A rope loop ties the two jaws of a small gripper together, and this pulley turns it round at each end. It only swings back and forth by 62 degrees, up to three times a second, for five million cycles.

Datum: the rope's plane and the pulley's axis. The rope is 0.45 mm thick, its centre runs at 8.345 mm radius, and its tension reaches 14.3 N. The pulley sits on the outer ring of a 4 x 8 x 2 mm ball bearing, centred on the rope's plane; that ring's bore is 6.9 mm. Below the bearing is a fixed flange 5.2 mm across.

Fixed neighbours: a post top 2.2 mm below the plane, a plate 1.6 mm above it, and a wall 9.25 mm from the axis. The thin bearing ring must not be squeezed. 1,000 a year.

Rope life and even tension depend on a groove that fits the rope and runs true to the bearing. The groove's root has a 0.24 mm radius under a 0.45 mm rope, with flanks at 80 degrees. Groove and bearing seat are turned in one chucking, so they share an axis. Free-cutting brass C360 suits such fine turning and needs no coating.

The rim is 17.5 mm across and 2 mm thick. This covers the rope fully and leaves 0.5 mm to the wall.

A press fit would close the bearing's play, so the seat is 8.03 mm and the ring is bonded in. The ring rests on a shoulder with a 7.2 mm bore, which touches neither the inner ring nor the fixed flange. That shoulder needs metal behind it, so a hub of 10 mm stands 0.7 mm out below. It clears the post by 0.5 mm, and the rim clears the plate by 0.6 mm.

CAD program (OpenSCAD, mm):

```openscad
// Pulley. Origin: the shoulder of the seat for an MR84 bearing.

$fn = 192;

EDGE = 0.2;
RETAIN = 0.03;
REBATE_Y = 6.6;
CABLE_D = 0.45;
PULLEY_D = 17.5;
PULLEY_T = 2.0;
GROOVE_R = 0.24;  // the groove's root fits the rope
GROOVE_ANGLE = 80;
HUB_D = 10.0;
HUB_T = 0.7;
HUB_BORE = 7.2;
BEARING_D = 8.0;
BEARING_T = 2.0;
BEARING_SEAT = BEARING_D + RETAIN;
BRACKET_T = 1.52;
PITCH_R = REBATE_Y + BRACKET_T + CABLE_D / 2;
eps = 0.01;

flank = GROOVE_ANGLE / 2;
root = PITCH_R - CABLE_D / 2 + GROOVE_R;  // centre of the root's arc
apex = root - GROOVE_R / sin(flank);
mouth = apex + PULLEY_T / 2 / tan(flank);

module groove() {
    rotate_extrude()
        hull() {
            translate([root, PULLEY_T / 2]) circle(GROOVE_R);
            polygon([[root, PULLEY_T / 2], [mouth, 0], [mouth, PULLEY_T]]);
        }
}

module bearing_seat() {
    translate([0, 0, PULLEY_T - BEARING_T])
        cylinder(d = BEARING_SEAT, h = BEARING_T + eps);
    // lead-in chamfer
    translate([0, 0, PULLEY_T - EDGE])
        cylinder(r1 = BEARING_SEAT / 2, r2 = BEARING_SEAT / 2 + EDGE + eps, h = EDGE + eps);
}

module pulley() {
    difference() {
        union() {
            cylinder(d = PULLEY_D, h = PULLEY_T);
            translate([0, 0, -HUB_T]) cylinder(d = HUB_D, h = HUB_T + eps);
        }
        groove();
        translate([0, 0, -HUB_T - eps])
            cylinder(d = HUB_BORE, h = HUB_T + PULLEY_T + 2 * eps);
        bearing_seat();
    }
}

pulley();
```
